This is the core of a robot's drive wheel; a rubber tread goes round it. Measure from the inboard face of the axle's ball bearing, inboard positive.

The axle is 7.9 mm across with two flats 6 mm apart, from 0.5 to 7 mm, and has a 2.3 mm hole in its end for a 2.9 mm screw. Up to 0.5 mm it is round, 8 mm across. The stub of its moulding gate, under 0.7 mm high, is left on its end. The bearing's inner ring is 10.6 mm across and should be clamped. Round it the gear case has a boss, 20.4 mm outside and 14 mm inside, that reaches to 1.5 mm. The case's flat face lies at −5.5 mm, and the wheel well's wall at 13.5 mm.

The tread is 16 mm wide, from −4.5 to 11.5 mm, with an outer radius of 30 mm and grooves 1.5 mm deep, and needs at least 1 mm of rubber under them. It must not creep round.

Torque peaks at 1 N m, and the wheel may carry 17 N. Hair and grit are everywhere. Yearly need: 400,000.

The gear case's boss reaches into the wheel, so the hub is a cup that opens toward the case. A 2.2 mm web closes the inboard side, and six ribs stiffen it and stop short of the boss.

The rim's radius is 26 mm, which leaves 4 mm for the tread. The tread is to be moulded straight onto the rim, round ten ribs 0.9 mm high, so it cannot creep; where a groove crosses a rib, 1.6 mm of rubber is left. At 1 N m they share 1 / 0.026 = 38 N.

The centre reaches through the boss to the bearing's inner ring, and the axle screw clamps it there. Two flats, 6.1 mm apart, take the torque. Over 6.3 mm of length the pressure peaks near 36 MPa at their edges, which calls for glass-filled nylon. The socket is 0.7 mm deeper than the axle's end, so that the hub seats on the bearing and not on the axle.

Injection moulding forms all this with two mould halves, parted at the middle of the rim.

CAD program (FreeCAD, mm):

```python
"""Wheel hub, about the axle as z. Inboard is -z: the bearing's inboard face lies at z = -5.5, and the gear case's flat face at z = 0."""

import math
import FreeCAD as App
import Part
from FreeCAD import Vector

DRAFT = 0.6
GATE_SINK = 0.7  # room for the vestige of a gate
CLEAR = 3.3
SIDES = (1, -1)
WHEEL_W = 16
RIM_R = 26

ORIGIN = Vector(0, 0, 0)
X = Vector(1, 0, 0)
Z = Vector(0, 0, 1)


def block(x0, x1, width, z0, z1):
    """A drafted pad, rib or pocket, centred on y = 0; it narrows from z0 to z1."""
    height = abs(z1 - z0)
    inset = height * math.tan(math.radians(DRAFT))
    y = width / 2
    solid = Part.makeWedge(x0, 0, -y, -y + inset, x0 + inset, x1, height, y, y - inset, x1 - inset)
    solid.rotate(ORIGIN, X, 90 if z1 > z0 else -90)
    solid.translate(Vector(0, 0, z0))
    return solid


def turned(*corners):
    """Revolves a section of corners (r, z) about z."""
    points = [Vector(r, 0, z) for r, z in corners]
    section = Part.Face(Part.makePolygon(points + points[:1]))
    return section.revolve(ORIGIN, Z, 360)


def two_flats(d, across, z0, z1):
    """A drafted pocket with two flats, going down from z0 to z1."""
    depth = z0 - z1
    inset = depth * math.tan(math.radians(DRAFT))
    cone = Part.makeCone(d / 2, d / 2 - inset, depth, Vector(0, 0, z0), Vector(0, 0, -1))
    return cone.common(block(-d / 2 - 1, d / 2 + 1, across, z0, z1))


WHEEL_MIDDLE = -1 - WHEEL_W / 2
RIM = [(RIM_R - 0.1, -1 - WHEEL_W), (RIM_R, WHEEL_MIDDLE), (RIM_R - 0.1, -1)]


def tyre_keys():
    """Ten ribs on the rim, round which the tyre is moulded."""
    keys = [block(RIM_R - 1, RIM_R + 0.9, 2, WHEEL_MIDDLE, WHEEL_MIDDLE + side * (WHEEL_W / 2 - 2)) for side in SIDES]
    return [key.rotated(ORIGIN, Z, 36 * k) for k in range(10) for key in keys]


inner, outer = RIM[0][1], RIM[-1][1]
hub = turned((CLEAR / 2, -15), (8, -15), (10, inner), *RIM, (RIM_R - 2.1, outer), (RIM_R - 2.3, inner + 2.2), (11, inner + 2.2), (9, -12.8), (6.2, -12.8), (6.1, -7.3), (5.2, -7.3), (5.1, -5.5), (CLEAR / 2, -5.5))

# the corner between the web and the inside of the rim
corner = [e for e in hub.Edges if isinstance(e.Curve, Part.Circle) and abs(e.Curve.Radius - (RIM_R - 2.3)) < 1e-4]
hub = hub.makeFillet(1, corner)

rib = block(5.8, RIM_R - 1.5, 1.6, inner + 2.1, -8)
ribs = [rib.rotated(ORIGIN, Z, 60 * k) for k in range(6)]
hub = hub.multiFuse(ribs + tyre_keys()).removeSplitter()

hub = hub.cut(two_flats(8, 6.1, -6.2, -12.5 - GATE_SINK))  # its floor clears the gate on the axle's end
hub = hub.cut(Part.makeCylinder(8.2 / 2, 0.7, Vector(0, 0, -6.2)))

result = hub.removeSplitter()
Part.show(result)
```
